The top of a welded stand carries a turntable and its drive. The datum is the table's axis.

- Frame below: square tube, 756 x 656 mm outside, centred 92 mm to the right; the part stays on it for good.
- Slewing ring on top: fixed ring 300 to 385 mm in diameter, twelve M12 x 40 screws on a 335 mm circle with 28 mm under their heads, and two 8 mm dowels opposite each other on that circle.
- Gearbox hung below, axis 288 mm to the right: 130 mm pilot, four M10 at 172 x 200 mm, two 8 mm dowels 200 mm apart. Gear mesh depends on this distance.
- Slip ring from below on the axis: 100 mm body, four M6 at 88 mm square.
- Table's home switch on top, 387 mm to the right and 280 mm to the front: two M5 side by side, 28 mm apart. Its lead comes up through an 18 mm hole with a grommet, 330 mm to the right and 215 mm to the front.
- Earth terminal from below, 150 mm to the right and 180 mm to the front: one M6.
- Load: 560 kg, and 3.4 kN between the gears, with peaks of 8.3 kN.
- 20 a year.

Ring and gearbox share one plate, so that nothing can shift between the two gear axes. It is S235, 12.7 mm thick, cut to 740 x 640 mm. That leaves 8 mm of the frame showing all round for the weld.

The plate warps when it is welded. I therefore mill only a track from 296 to 390 mm, 0.7 mm deep, on the finished stand. 12 mm remain there, which the M12 screws use fully. The holes for ring and gearbox are made after welding too.

The dowels set the 288 mm distance. Of each pair one enters a reamed hole and the other a slot of 8.05 x 10 mm, which forgives the spacing of dowels in bought parts. The gearbox's pilot has a 134 mm hole, so it cannot argue with them. A 104 mm hole passes the slip ring.

CAD program (build123d, mm):

```python
"""Stand top plate."""

from math import cos, radians, sin
from build123d import *

T13 = 12.7
TUBE = 76.2  # 3 inch square tube
SKIM = 0.7  # milled off the welded plate where the slewing ring lies
SLIP = 0.02
DOWEL = 8
DOWEL_SLOT = (DOWEL + 2, DOWEL + 0.05)
SENSOR_HOLES = 28
STAND_EARTH = (150, -180)
AXIS_X = 100
STAND_X = 192
TOP_PLATE = (740, 640)
MODULE = 4
RING_TEETH = 120
PINION_TEETH = 24
PINION_X = MODULE * (RING_TEETH + PINION_TEETH) / 2
INNER_CIRCLE = 335
RING_BOLTS = 12
INNER_SEAT = (296, 390)
GEARBOX_PILOT = 130
GEARBOX_HOLES = (172, 200)
SLIP_D = 100
SLIP_HOLES = 88
LEAD_HOLE = 18
TABLE_W = 850
HOME_SENSOR = ((TABLE_W - TUBE) / 2, -280)
HOME_LEAD = (330, -215)
BOTH = (-1, 1)


def grid(dx, dy, x=0, y=0):
    """The corners of a rectangle about (x, y); two spots if one side is 0."""
    return sorted({(x + i * dx / 2, y + j * dy / 2) for i in BOTH for j in BOTH})


def polar(d, angles):
    return [(d / 2 * cos(radians(a)), d / 2 * sin(radians(a))) for a in angles]


def ring_holes(circle):
    return polar(circle, range(15, 360, 360 // RING_BOLTS))


def ring_dowels(circle):
    return grid(0, circle)


def holes(d, spots, face=Location(), depth=None):
    """Holes at spots of a face: through all, or to a depth."""
    with Locations(*[face * Pos(*spot) for spot in spots]):
        if depth is None:
            Hole(d / 2)
        else:
            Cylinder(d / 2, depth, align=(Align.CENTER, Align.CENTER, Align.MAX), mode=Mode.SUBTRACT)


def plate(size, t, corner=3, at=(0, 0)):
    with BuildSketch() as outline:
        with Locations(at):
            RectangleRounded(*size, corner) if corner else Rectangle(*size)
    extrude(outline.sketch, t)


def ring_seat(diameters, z):
    with BuildSketch(Plane.XY.offset(z)) as track:
        Circle(diameters[1] / 2)
        Circle(diameters[0] / 2, mode=Mode.SUBTRACT)
    extrude(track.sketch, SKIM, mode=Mode.SUBTRACT)


def dowel_seats(spots, t):
    """For two dowels that stand in a bought part, in line along y: a reamed hole, and a slot that points at it."""
    holes(DOWEL + SLIP, spots[:1])
    with BuildSketch() as slot:
        with Locations(spots[1]):
            SlotOverall(*DOWEL_SLOT, rotation=90)
    extrude(slot.sketch, t, mode=Mode.SUBTRACT)


with BuildPart() as p:
    plate(TOP_PLATE, T13, 8, (STAND_X - AXIS_X, 0))
    ring_seat(INNER_SEAT, T13 - SKIM)
    holes(SLIP_D + 4, [(0, 0)])
    holes(GEARBOX_PILOT + 4, [(PINION_X, 0)])
    holes(LEAD_HOLE, [HOME_LEAD])
    holes(12, ring_holes(INNER_CIRCLE))
    dowel_seats(ring_dowels(INNER_CIRCLE), T13)
    dowel_seats(grid(0, GEARBOX_HOLES[1], PINION_X), T13)
    holes(6, grid(SLIP_HOLES, SLIP_HOLES) + [STAND_EARTH])
    holes(5, grid(SENSOR_HOLES, 0, *HOME_SENSOR))
    holes(10, grid(*GEARBOX_HOLES, PINION_X))

result = p.part
```
